A patrol robot carries its camera head on a mast made of two folded uprights. The mast's rear is open. This part closes it and carries an Ethernet switch and a radio inside. 120 a year.

Heights are from the lowest screw pair, widths from the mast's centreline.
- Uprights: flat flanges with M5 nuts at ±64, at heights 0, 175 and 215. The mast is 160 wide; the flanges run from 14 below to 311 above.
- Radio: two M4 threads at ±30, height 55. Switch: the same at height 145. Each unit is 96 wide, 64 high and weighs under 250 g.
- Both units sit on the mast's inner side and are screwed from outside.
- The part keeps the uprights from racking under 50 N sideways at the mast's top.
- Outside air, blown in through filters, -25 to +50 °C, vibration from gravel.

The job is flat on both sides, so the part is a flat plate: 5052-H32, 3 mm, laser-cut and anodised. No bend is needed, because the uprights' flanges already give the depth.

It is 156 wide, 2 mm inside the mast's edge on each side, and 242 high, from 13 below the lowest screws to 14 above the highest. A full sheet is chosen over two cross straps because it holds the uprights square in shear. 50 N at the mast's top, 311 up, over a width of 128 gives 50 × 311 / 128 = 121 N up one column of screws, or about 40 N each, which is little for M5.

Six 5.5 mm holes take the mast screws, and four of 4.5 mm the two units. All holes are plain, since the threads are in the neighbours, so the plate is finished when it leaves the laser and the anodising bath. Corners have a 5 mm radius.

The part in FreeCAD (millimetres):

```python
"""Network plate.

x runs across the mast from its centreline. y is the height above the ground: the lowest screw pair, the brief's zero, lies at y = 425.
z = 0 is the face that lies on the uprights, and z points out of the mast.
"""

import FreeCAD as App
import Part
from FreeCAD import Vector

FRAME_T = 3
MAST_HALF = 80
MAST_FLANGE_X = 64
MAST_SCREW_ZS = (425, 600, 640)
SWITCH_Z = 570
RADIO_Z = 480

CLEAR = {3: 3.4, 4: 4.5, 5: 5.5, 6: 6.6, 8: 9}
MAST_SCREWS = [(s * MAST_FLANGE_X, z) for s in (1, -1) for z in MAST_SCREW_ZS]
NETWORK_SCREWS = [(x, z) for z in (SWITCH_Z, RADIO_Z) for x in (-30, 30)]


def drill(shape, points, d):
    """Holes through the plate's thickness."""
    return shape.cut([Part.makeCylinder(d / 2, FRAME_T + 2, Vector(x, y, -1)) for x, y in points])


def make_network_plate():
    half = MAST_HALF - 2
    plate = Part.makeBox(2 * half, 654 - 412, FRAME_T, Vector(-half, 412, 0))
    corners = [e for e in plate.Edges if abs(e.BoundBox.ZLength - FRAME_T) < 0.01]
    plate = plate.makeFillet(5, corners)
    plate = drill(plate, MAST_SCREWS, CLEAR[5])
    plate = drill(plate, NETWORK_SCREWS, CLEAR[4])
    return plate


result = make_network_plate()
Part.show(result)
```
